This part holds the gearmotor that nods the neck of an 8 m dinosaur figure. It stands upright in the chest, along the figure's middle. Datum: the motor's shaft, which lies across the figure; x forward, z up.

- Two 30 × 30 cross tubes are centred at x −87. The lower one's top is at z −416, the upper one's underside at z +108.
- The gearbox is 130 square with four M8 threads on a square of 90. Its shaft is 25, with a 30 collar. The unit weighs 10 kg and can only be brought in from the front, shaft already fitted.
- A crank sweeps over the screws, 15 from the gearbox's face. M8 heads are 5.3 high.
- The forelimbs' shaft, a 60 square tube, crosses at x −17, z −166 and rocks by ±10°.
- The push rod pulls mostly upward with an estimated 1.2 kN in the show and up to 2.4 kN at the motor's rating, 54 from the gearbox's face.

We make 12 a year.

Because the motor comes in from the front, the shaft's hole is a slot 33 wide, open at the front edge; the shaft slides along it and four M8 screws then fix the gearbox.

The plate is cut by laser from 8 mm S235. With the screw heads it takes 13.3 of the 15 mm under the crank. It butts between the two cross tubes and is welded to both, 30 wide like them. Between them it widens forward to x +68 round the screws. Below the motor it narrows again and passes behind the forelimbs' shaft, whose corners clear it by about 14 mm at the ends of their swing.

The weak place of a plain plate is its upper end. In the show the rod pulls 50 mm beside the plate's middle, which with the motor's own weight makes about 65 N m. If the short upper end takes it all, the stress is 65,000 / (30 × 8² / 6) = 203 MPa. The pull also bends the plate in its own plane. It acts at the crank's pin, 70 from the shaft, and with the pin foremost it passes about 170 mm in front of that end, which adds 1,200 × 170 / (8 × 30² / 6) = 170 MPa. That makes 373 MPa, against 235, and the weld feels it at every nod. At the motor's rating the pull doubles. The lower end takes a share, but no margin is proven, and a plain plate is too weak.

So two gussets of 5 mm S235, 40 × 40, are welded into the corner between plate and upper tube, on the gearbox's side of the plate and one under each side wall of the tube. They stay 3 mm above the gearbox's top and 7 mm behind its back, so the motor still slides in from the front. Even alone they carry the same load at about 85 MPa (34 from bending sideways, 48 from bending in the plate's plane, 3 from the pull itself), and at about 170 at the motor's rating. Strain there is still to be measured on the first figure.

The part in build123d (millimetres):

```python
"""Neck motor plate. It stands between the two cross members of the chest, and passes behind the arms' shaft.
It is drawn lying flat: x is forward, y is up, and z runs along the motor's shaft, from the gearbox's face toward the crank."""

import math
from collections import namedtuple
from build123d import *

LEG_Y = 320  # middle plane of each hind leg
NECK = Vector(6200, 0, 2700)  # pitch, about y
HEAD = Vector(6900, 0, 3735)  # yaw, about z
JAW_PIVOT = Vector(7300, 0, 3650)  # about y
SHOULDER = Vector(5690, 0, 2330)  # both forelimbs, about y
TAIL = (Vector(3000, 0, 2235), Vector(2000, 0, 1960), Vector(1100, 0, 1728))  # three yaw axes, about z
HIP = Vector(3850, LEG_Y, 2000)  # face of the left hip plate
EX, EY, EZ = Vector(1, 0, 0), Vector(0, 1, 0), Vector(0, 0, 1)
Section = namedtuple("Section", "w h wall")  # h 0: round; wall 0: solid
CHORD = Section(50, 50, 2)
THICK_40 = Section(40, 40, 3)
TUBE_30 = Section(30, 30, 2)
CLEARANCE = {3: 3.4, 4: 4.5, 5: 5.5, 6: 6.6, 8: 9, 10: 11, 12: 13, 14: 15}
Insert = namedtuple("Insert", "bore ball long short wide rim grub end grams")  # UC insert bearing; short: from its middle to the plain end
UC205, UC207 = Insert(25, 52, 34.1, 14.3, 17, 33.7, 6, 5, (105, 86)), Insert(35, 72, 42.9, 17.5, 20, 46.1, 8, 7, (264, 216))
UC209 = Insert(45, 85, 49.2, 19, 22, 56.8, 8, 8, (374, 306))
Unit = namedtuple("Unit", "insert centre length width pitch hole foot top bolt grams slot body", defaults=(0, 0))  # centre: of the insert, over the seating face
UNITS = {
    "UCP207": Unit(UC207, 47.6, 167, 48, 127, 17, 18, 93, 14, 1120, 21, 33),
    "UCP209": Unit(UC209, 54, 190, 54, 146, 17, 20, 106, 14, 1520, 21, 36),
    "UCFL205": Unit(UC205, 16, 130, 68, 99, 16, 14, 27, 14, 430),
    "UCFL207": Unit(UC207, 19, 161, 90, 130, 16, 15, 34, 14, 770),
}
RodEnd = namedtuple("RodEnd", "wide eye head ball reach tapped neck flats hexagon spacer")
ROD_ENDS = {8: RodEnd(12, 9, 22, 15.88, 36, 16, 12.5, 14, 5, 5), 12: RodEnd(16, 12, 30, 22.23, 50, 22, 17.5, 19, 6.5, 6)}
STAND_OFF = {size: end.spacer + end.wide / 2 for size, end in ROD_ENDS.items()}  # from a lever's face to the middle of its rod
Hub = namedtuple("Hub", "radius thick screw screw_long")
HUBS = {12: Hub(15, 15, 5, 8), 15: Hub(17, 15, 5, 8), 25: Hub(26, 25, 6, 10), 42: Hub(34, 80, 8, 8)}  # of a crank or an arm's boss, by its bore
Motor = namedtuple("Motor", "watts ratio torque box high can long shaft shoulder screw pitch grams")  # 24 V, 1500 rpm, self-locking worm gears
MOTORS = {
    "Neck": Motor(200, 300, 170, 130, 100, 90, 170, 25, 15, 8, 90, 10000),
    "Tail": Motor(200, 200, 125, 130, 100, 90, 170, 25, 15, 8, 90, 10000),  # a 20 m/s wind asks 105 N m of it, 200 N at the tip 200; its peak is 250
    "Arm": Motor(200, 300, 170, 130, 100, 90, 170, 25, 15, 8, 90, 10000),  # the same unit as the neck's; it holds an adult who hangs on a hand
    "Head": Motor(60, 200, 38, 80, 65, 60, 115, 15, 4, 6, 56, 3200),
    "Jaw": Motor(40, 50, 7, 70, 55, 52, 95, 12, 11, 5, 50, 1700),
    "Breathing": Motor(40, 150, 19, 70, 55, 52, 95, 12, 11, 5, 50, 1900),
}
PLATE = 8
MOTOR_GUSSET = (40, 10, 5)  # two stiffen the corner under the upper cross member: length of both legs, blunt ends, thickness
TRUSS_Y, LOWER_Z, UPPER_Z = 170, HIP.Z + THICK_40.h + CHORD.h / 2, NECK.Z - UNITS["UCP207"].centre - PLATE - CHORD.h / 2
FLOOR = LOWER_Z + CHORD.h / 2
OUTSIDE = TRUSS_Y + CHORD.w / 2
CHEST_X = 5619.4  # the foremost frame
FOUR_BARS = {"Neck": (400, 160, 70, 360, 0), "Head": (145, 235, 50, -230, 0), "Jaw": (115, -11.5, 22, 200, 9.5), "Arm": (230, 96, 40, 330, 0), "Tail": (250, 265.5, 65, 430, 0)}
TAIL_LEVER_Z = FLOOR + MOTORS["Tail"].shoulder + HUBS[25].thick  # top face
DECK_Z = 3560
HEAD_LEVER_Z = DECK_Z + MOTORS["Head"].high + MOTORS["Head"].shoulder + HUBS[15].thick
JAW_ROD_Y = -32
ARM_LEVER_Y = -OUTSIDE - MOTORS["Arm"].shoulder - HUBS[25].thick  # outer face
Linkage = namedtuple("Linkage", "pivot axis pin centre crank_pin")  # all in the plane of the rod


def polar(radius, angle):
    return Vector(radius * math.cos(math.radians(angle)), radius * math.sin(math.radians(angle)))


def meet(a, reach_a, b, reach_b, axis):
    """The point at these distances from a and b, left of the line from a to b as seen down the axis."""
    span = (b - a).length
    ahead = (reach_a**2 - reach_b**2 + span**2) / (2 * span)
    return a + (b - a) * (ahead / span) + axis.cross(b - a) * (math.sqrt(reach_a**2 - ahead**2) / span)


def four_bar(name, pivot, axis):
    """A crank that lies in line with both ends of its lever's swing."""
    lever, middle, crank, rod, pose = FOUR_BARS[name]
    plane = Plane(pivot, x_dir=EX, z_dir=axis)
    pin = plane.from_local_coords(polar(lever, middle + pose))
    centre = plane.from_local_coords(polar(math.sqrt(lever**2 - crank**2), middle) + polar(rod, middle + 90))
    return Linkage(pivot, axis, pin, centre, meet(centre, crank, pin, abs(rod), axis))


def at_z(point, z):
    return Vector(point.X, point.Y, z)


LINKAGES = {
    "Neck": four_bar("Neck", NECK, -EY),
    "Head": four_bar("Head", at_z(HEAD, HEAD_LEVER_Z + STAND_OFF[8]), EZ),
    "Jaw": four_bar("Jaw", JAW_PIVOT + EY * JAW_ROD_Y, -EY),
    "Arm": four_bar("Arm", SHOULDER + EY * (ARM_LEVER_Y - STAND_OFF[12]), -EY),
    "Tail": four_bar("Tail", at_z(TAIL[0], TAIL_LEVER_Z + STAND_OFF[12]), EZ),
}


def motor_screws(name):
    half = MOTORS[name].pitch / 2
    return [(x, y) for x in (-half, half) for y in (-half, half)]


def outline(*corners, radius=3):
    with BuildSketch() as face:
        Polygon(*corners, align=None)
        fillet(face.vertices(), radius)
    return face.sketch


def plate(shape, thickness, *holes):
    """A cut plate; holes: a diameter and its places."""
    with BuildPart() as piece:
        extrude(shape, amount=thickness, dir=(0, 0, 1))
        for diameter, places in holes:
            with Locations(*places):
                Hole(diameter / 2)
    return piece.part


def motor_holes(name, x=0, y=0):
    """Room for the shaft and the four screws."""
    return (MOTORS[name].shaft + 8, [(x, y)]), (CLEARANCE[MOTORS[name].screw], [(x + a, y + b) for a, b in motor_screws(name)])


centre = LINKAGES["Neck"].centre
back, front = CHEST_X - TUBE_30.w / 2 - centre.X, CHEST_X + TUBE_30.w / 2 - centre.X
low, high = LOWER_Z + TUBE_30.h / 2 - centre.Z, UPPER_Z - TUBE_30.h / 2 - centre.Z
with BuildSketch() as shape:
    add(outline((back, low), (front, low), (front + 8, -120), (68, -68), (68, 68), (front, high), (back, high)))
    with Locations((50, 0)):
        SlotCenterToCenter(100, MOTORS["Neck"].shaft + 8, mode=Mode.SUBTRACT)  # the gearmotor slides in from the front

leg, blunt, thick = MOTOR_GUSSET
with BuildPart() as piece:
    add(plate(shape.sketch, PLATE, motor_holes("Neck")[1]))
    for x in (back, front - thick):  # under the side walls of the cross member, on the gearbox's side
        with BuildSketch(Plane.YZ.offset(x)):
            Polygon((high, 0), (high - leg, 0), (high - leg, -blunt), (high - blunt, -leg), (high, -leg), align=None)
        extrude(amount=thick, dir=(1, 0, 0))

result = piece.part
```
